A steered wheel unit of a 56 kg robot (loaded) is bolted under two parallel frame rails. This plate joins the unit to the rails. Datum: the steering axis, with y towards the robot's middle.

- Rails: 30 mm wide, centred at x = ±75, running along y, with M6 slot nuts.
- Unit: four M5 screws at x = ±32, y = −27 and +62, with 10 mm spacers below.
- A bearing housing of 56 mm passes through at the origin, and a motor of 32 mm at y = 45.
- The 1.5 mm floor sheet under the same rails is cut away from y = −40.3 to 74.3 and, on the inner rail, up to 83.3 mm from the axis. It can locate the plate.
- Worst load: 1,500 N sideways, 110 mm below the rails.
- The unit must come off whole, from below.
- Low mass counts.
- 12 a year.

The plate carries a bending load between rails 150 mm apart, with two large holes in its middle. I use flat 6061-T6, 6.35 mm thick, laser-cut with its screw holes drilled afterwards. A folded tray would be lighter, but its walls would get in the way of rails and motor.

It measures 166 × 114 mm, which leaves 0.3 mm of play at the three closed sides of the floor's notch. The notch therefore guides it into place before the screws are tight. Four 6.6 mm holes lie under the rails in line with the four 5.5 mm holes for the unit, so the load crosses by the shortest way.

The openings are 56.5 and 34 mm. With centres 45 mm apart they just run into each other. Between the screws the sides are cut in to a width of 124 mm, which saves about 40 g.

I estimate 180 MPa at most under the knock, against a yield of 240. That is still to be tested.

CAD program (CadQuery, mm):

```python
"""Module plate. Origin on the steering axis. A knock of 1500 N at the axle stresses it to 180 MPa at most."""

import math
import cadquery as cq

PLATE = 6.35
CLEAR = {3: 3.4, 4: 4.5, 5: 5.5, 6: 6.6, 8: 9}
PROFILE = 30  # 30 x 30 profile of the light series, with slot 8 and a core for M8
FRAME = 740
LINE = (FRAME - PROFILE) / 2  # centre line of rails and corner posts
STEER_AT = 280
GEAR_MODULE = 1
GEAR_TEETH = 60
PINION_TEETH = 30
PINION_Y = GEAR_MODULE * (GEAR_TEETH + PINION_TEETH) / 2
CASE_FRONT = -35
CASE_BACK = 70
CASE_HOLES = [(sx * 32, y) for sx in (-1, 1) for y in (CASE_FRONT + 8, CASE_BACK - 8)]
RAIL_X = LINE - STEER_AT
PLATE_WIDTH = 166
PLATE_Y = (-40, 74)
PLATE_WAIST = (124, 56)
PLATE_HOLES = [(math.copysign(RAIL_X, x), y) for x, y in CASE_HOLES]
PLATE_SCREWS = {5: CASE_HOLES, 6: PLATE_HOLES}
TUBE_D = 56
STEER_MOTOR_D = 32
PLATE_OPENINGS = ((TUBE_D + 0.5, 0), (STEER_MOTOR_D + 2, PINION_Y))  # diameter and y, round the bearing housing and the steering motor


def plate_blank():
    middle = (0, sum(PLATE_Y) / 2, 0)
    blank = (
        cq.Workplane("XY", origin=middle)
        .rect(PLATE_WIDTH, PLATE_Y[1] - PLATE_Y[0])
        .extrude(PLATE)
        .edges("|Z")
        .fillet(5)
    )
    waist = (
        cq.Workplane("XY", origin=middle)
        .rarray(PLATE_WAIST[0] + RAIL_X, 1, 2, 1)
        .rect(RAIL_X, PLATE_WAIST[1])
        .extrude(PLATE)
        .edges("|Z")
        .fillet(8)
    )
    blank = blank.cut(waist)
    for d, y in PLATE_OPENINGS:
        blank = blank.cut(cq.Workplane("XY").center(0, y).circle(d / 2).extrude(PLATE))
    return blank


plate = plate_blank()
for size, places in PLATE_SCREWS.items():
    plate = plate.cut(cq.Workplane("XY").pushPoints(places).circle(CLEAR[size] / 2).extrude(PLATE))

result = plate
```
